- Job: close the greased gear room on the outer side of a robot's wrist, and open again for inspection.
- Datum: the flat seat round the room's mouth.
- Mouth: 86 H7 bore. The seat lies in a round recess, 104 mm across and 2 mm deep.
- Six M3 threads in the seat, evenly spaced on a 94 mm circle.
- Inside, a turning screw head on the axis ends 6 mm below the seat.
- The joint gets liquid gasket. There is no pressure, only grease thrown by the gears.
- This is the outermost face of the wrist and brushes against fixtures, so nothing should stick out that can catch.
- Spatter and splashing water. 3,000 a year.

This is a round lid with a spigot, so I turn it from 6061, drill it and tap it. A casting would still need the seat and spigot machined.

The spigot is 85.9 mm across, a loose fit in the 86 mm bore. It only has to centre the lid, since the liquid gasket seals the flat face. It is 3 mm deep and leaves 3 mm over the turning screw head.

The flange is 103 mm across, which fits the recess with 0.5 mm all round, and 4 mm thick, so it stands 2 mm proud. That thickness takes the heads of six countersunk M3 × 10 completely. The outside is then a plain disc with broken edges that slides past a fixture. Paint protects it.

For inspection the lid has to be forced up: the gasket holds it down, and its lower edge lies 2 mm deep behind a gap of 0.5 mm, where no lever gets under it. So two M4 threads go through the flange for jacking screws, opposite each other on the 94 mm circle and midway between the M3 screws. Once the M3 screws are out, two M4 × 12 screws push against the seat and can raise the lid 8 mm, well past its 3 mm spigot. Any mark they leave on the seat is rubbed flat before new gasket goes on.

In service, M4 × 3 set screws close these threads, with liquid gasket on them against water. They are 1 mm shorter than the flange is thick, so they sit below the outer face without pressing on the seat.

The part in CadQuery (millimetres):

```python
"""J5 cover. The seat round the room's mouth lies at z = 104, and z points out of the room."""

import cadquery as cq

CLEARANCE = {3: 3.4}  # ISO 273
LEAD_IN = 0.5

CASE_SEAT = 104
CASE_BORE = 86

spigot = (
    cq.Workplane("XY", origin=(0, 0, CASE_SEAT - 3))
    .circle((CASE_BORE - 0.1) / 2)
    .extrude(3)
    .faces("<Z")
    .edges()
    .chamfer(LEAD_IN)
)
flange = (
    cq.Workplane("XY", origin=(0, 0, CASE_SEAT))
    .circle(103 / 2)
    .extrude(4)
    .edges("%CIRCLE")
    .chamfer(LEAD_IN)
)

result = (
    flange.union(spigot)
    .faces(">Z")
    .workplane(origin=(0, 0, CASE_SEAT + 4))
    .polarArray(94 / 2, 0, 360, 6)
    .cskHole(CLEARANCE[3], 2.24 * 3, 90)
    # M4 threads to lift the lid off its gasket; M4 x 3 set screws close them
    .faces(">Z")
    .workplane(origin=(0, 0, CASE_SEAT + 4))
    .polarArray(94 / 2, 90, 360, 2)
    .hole(4)
)
```
